Beside the rider stands a padded guard that folds rearward through 90°. Between its pad and the console a gap shows the hinge from the front, and fingers can get in. Fill the front of that gap with a fixed piece.

Datum is the guard's pivot: x along the axis, y rearward, z up.
- Console: top at z = -55, 6 mm thick, with 4.5 mm holes at x = ±12, y = -50 for 4.2 x 19 tapping screws from below.
- Pad: starts at z = 36, where it measures x = ±23 and y = ±67 with 20 mm corners.
- Guard's front leg: tube Ø25 at y = -45, ending at z = 35.
- Hinge: post and hub fill a 32.5 mm radius round the pivot.

It must stand knocks from boots and hands. Two per truck make 100 a year.

The piece carries the pad's outline down to the console. It measures 46 mm across at the top, like the pad, and widens to 52 mm at the foot. It stops at z = 34, 1 mm under the tube and 2 mm under the pad. Toward the hinge it ends at y = -35, which leaves 2.5 mm to the hub. The guard folds away from it, so the gaps at the top grow as it folds.

Swung up again, though, the guard brings its steel tube down to 1 mm above the top. A finger laid there needs 25 mm, and a hard top would crush it, 24 mm short. So the print ends at z = 2 and its hollow at z = -2, and a 32 mm block of soft foam glued on top fills the rest up to z = 34. The foam must be soft enough for a finger to squash it to a quarter, 8 mm: of the 33 mm between tube and print, that leaves the finger 25 mm. It is a piece of its own, cut to carry on the print's outline: 48 mm across and 33 mm deep at its foot, 46 and 32 mm at the top.

PA12 printed from powder suits the tapered, rounded form at 100 a year without a tool, and it is tough enough for boots.

The lower 22 mm are solid. Two 3.3 mm holes, 16 deep, take the 13 mm of screw that come through the console. Above that I hollow it out to save powder and leave a 4 mm roof. The hollow opens toward the hinge, where loose powder comes out and nobody sees it.

The model, in CadQuery, is the print without its foam:

```python
"""Guard cowl."""

import cadquery as cq

CONSOLE_Z = 870
GUARD_PIVOT = (915, 925)
GUARD_FOOT = 35
PAD_Z = (36, 235)
COWL_SCREWS = [(-12, -50), (12, -50)]
FOAM_Z = 2  # the print ends here, and soft foam fills the rest


def panel(u0, u1, v0, v1, radius):
    """A rectangle between its edges."""
    return (
        cq.Sketch()
        .push([((u0 + u1) / 2, (v0 + v1) / 2)])
        .rect(u1 - u0, v1 - v0)
        .reset()
        .vertices()
        .fillet(radius)
    )


def block(x0, x1, y0, y1, z0, z1):
    return cq.Workplane("XY", origin=(x0, y0, z0)).box(x1 - x0, y1 - y0, z1 - z0, centered=False)


low = CONSOLE_Z - GUARD_PIVOT[1]

# carries the pad's line down to the console
cowl = (
    cq.Workplane("XY", origin=(0, 0, low))
    .placeSketch(
        panel(-26, 26, -70, 20, 21),
        panel(-23, 23, -67, 20, 20).moved(cq.Location((0, 0, GUARD_FOOT - 1 - low))),
    )
    .loft()
)
cowl = cowl.cut(block(-30, 30, -35, 30, low, PAD_Z[0]))
cowl = cowl.cut(block(-30, 30, -80, 30, FOAM_Z, PAD_Z[0]))  # room for the foam, which gives way to a finger under the guard's tube
cowl = cowl.cut(block(-17, 17, -54, -35, low + 22, FOAM_Z - 4))

screw_holes = (
    cq.Workplane("XY", origin=(0, 0, low))
    .pushPoints(COWL_SCREWS)
    .circle(3.3 / 2)
    .extrude(16)
)
cowl = cowl.cut(screw_holes)

result = cowl
```
